The fixed axle of a robot's hub motor: the wheel turns round it, and a swing arm holds its inner end. Positions are along the axis from the tyre's middle, positive outward.

- Ball bearings: bore 15 from 14 to 23; bore 17 from -28 to -18. Their inner rings must slide on.
- A wave washer, 17.3 x 22, needs a shoulder at -17.3.
- Stator: bore 18, hub from -8 to 8, with a 6 x 6 x 14 key.
- A shaft seal for 16 mm runs from -36 to -29.
- The arm's clamp is 32 wide, centred at -61. Its notch is 16.2 wide and its clamping faces are 13 apart.
- Motor and sensor leads must pass from between stator and inner bearing to the inner end. Their cable is 5.5 mm thick and sits in a silicone sleeve for an 8 mm bore; the sleeves round the leads fit 6 mm holes.
- Loads: 490 N at the tyre's middle, 12 N m peak torque.
- Yearly need: 200.

The steps follow the parts that slide on from each end, with a 22 mm collar between stator and inner bearing as the shoulder for both. It is turned from C45. The journals are 0.01 mm under the bearings' bores, so the inner rings slide; the stator seat is 0.03 mm over.

An 8 mm bore from the inner end takes the cable, and a 6 mm cross hole through the collar lets the leads out. The bore stops at -9, short of the keyway, so the stator's seat stays solid.

Two flats, 13 mm apart, carry the torque into the clamp. The last 4 mm of the shank stay round and keep the shaft from pulling out. The seal's lip has to cross the flats on its way in, and a sharp 1.5 mm step at their outer ends, at -44.9, can cut it. So the flats end there in ramps, which rise over 3 mm and reach the full 16 mm at -41.9, short of the seal. The flats' other edges stay, so the seal slides on over a thin sleeve, at most 16.8 mm outside so that the 17 mm bearing passes it too. The weakest section is at the clamp's edge: 490 N x 45 mm over 316 mm³ is 70 MPa. On the key's 8 mm of straight flank, 12 N m gives about 56 MPa.

The model, in FreeCAD:

```python
"""Motor shaft."""

import FreeCAD as App
import Part
from FreeCAD import Vector

TRACK = 354
ARM_X = 116
ARM_W = 32
SHANK_D = 16
SHANK_FLATS = 13
RIM_HALF = 18
KEY_W, KEY_L, KEY_SUNK = 6, 14, 3.5  # DIN 6885 A
STATOR_BORE = 18
STATOR_HALF_HUB = 8
DRUM_FLOOR = 14
OUTER_BEARING, INNER_BEARING = (15, 32, 9, 20.4), (17, 35, 10, 22.8)  # 6002 and 6003: bore, outside, width, inner ring
JOURNAL_PLAY = 0.01
WAVE_GAP = 0.7
SHAFT_BORE = 8
LEAD_HOLE_Z = -12
LEAD_HOLE_D = 6
SHAFT_END = ARM_X - ARM_W / 2 - 4 - TRACK / 2
FLATS_MID, FLATS_L = ARM_X - TRACK / 2, ARM_W + 0.2
FLATS_RAMP = 2  # length for each mm of rise at the flats' outer ends, where a step could cut the seal's lip
SIDES = (1, -1)
UP = Vector(0, 0, 1)


def turned(*corners):
    """Revolves corners (radius, z) about z."""
    points = [Vector(r, 0, z) for r, z in corners]
    face = Part.Face(Part.makePolygon(points + points[:1]))
    return face.revolve(Vector(0, 0, 0), UP, 360)


def oblong(center, length, width):
    """A slot along z, in the plane through center that is square to y."""
    r, h = width / 2, (length - width) / 2
    a, b = center + Vector(r, 0, -h), center + Vector(r, 0, h)
    c, d = center + Vector(-r, 0, h), center + Vector(-r, 0, -h)
    return Part.Face(Part.Wire([
        Part.LineSegment(a, b).toShape(),
        Part.Arc(b, center + Vector(0, 0, length / 2), c).toShape(),
        Part.LineSegment(c, d).toShape(),
        Part.Arc(d, center + Vector(0, 0, -length / 2), a).toShape(),
    ]))


STATOR_SEAT_D, COLLAR_D = STATOR_BORE + 0.03, 22
KEY = Vector(0, KEY_SUNK - STATOR_BORE / 2, 0)  # middle of the keyway's floor
KEYWAY_W = KEY_W - 0.02  # P9
SHAFT_TIP = DRUM_FLOOR + OUTER_BEARING[2] - 0.5
INNER_BEARING_Z = -RIM_HALF - INNER_BEARING[2]
SHAFT_BORE_L = LEAD_HOLE_Z + LEAD_HOLE_D / 2 - SHAFT_END


def shaft_nose():
    journal, seat = (OUTER_BEARING[0] - JOURNAL_PLAY) / 2, STATOR_SEAT_D / 2
    return [(journal - 0.5, SHAFT_TIP), (journal, SHAFT_TIP - 0.5), (journal, DRUM_FLOOR), (seat - 0.5, DRUM_FLOOR), (seat, DRUM_FLOOR - 1), (seat, -STATOR_HALF_HUB),
            (COLLAR_D / 2, -STATOR_HALF_HUB)]


def shaft_shank():
    journal, shank, collar_z = (INNER_BEARING[0] - JOURNAL_PLAY) / 2, SHANK_D / 2, WAVE_GAP - RIM_HALF
    return [(shank - 0.5, SHAFT_END), (shank, SHAFT_END + 1), (shank, INNER_BEARING_Z - 1), (journal, INNER_BEARING_Z), (journal, collar_z), (COLLAR_D / 2, collar_z)]


collar, shank = COLLAR_D / 2, SHANK_D / 2
shaft = turned((0, SHAFT_TIP), *shaft_nose(), *reversed(shaft_shank()), (0, SHAFT_END))
shaft = shaft.cut(Part.makeCylinder(SHAFT_BORE / 2, SHAFT_BORE_L, Vector(0, 0, SHAFT_END)))
# one opening for the phases, one for the sensors' lead
shaft = shaft.cut(Part.makeCylinder(LEAD_HOLE_D / 2, COLLAR_D, Vector(0, -collar, LEAD_HOLE_Z), Vector(0, 1, 0)))
shaft = shaft.cut(oblong(KEY, KEY_L, KEYWAY_W).extrude(Vector(0, -KEY_W, 0)))
low, inner, outer = SHANK_FLATS / 2, FLATS_MID - FLATS_L / 2, FLATS_MID + FLATS_L / 2
for s in SIDES:
    corners = [(s * low, inner), (s * low, outer), (s * collar, outer + FLATS_RAMP * (collar - low)), (s * collar, inner)]
    points = [Vector(-shank, y, z) for y, z in corners]
    side = Part.Face(Part.makePolygon(points + points[:1]))
    shaft = shaft.cut(side.extrude(Vector(2 * shank, 0, 0)))

result = shaft
Part.show(result)
```
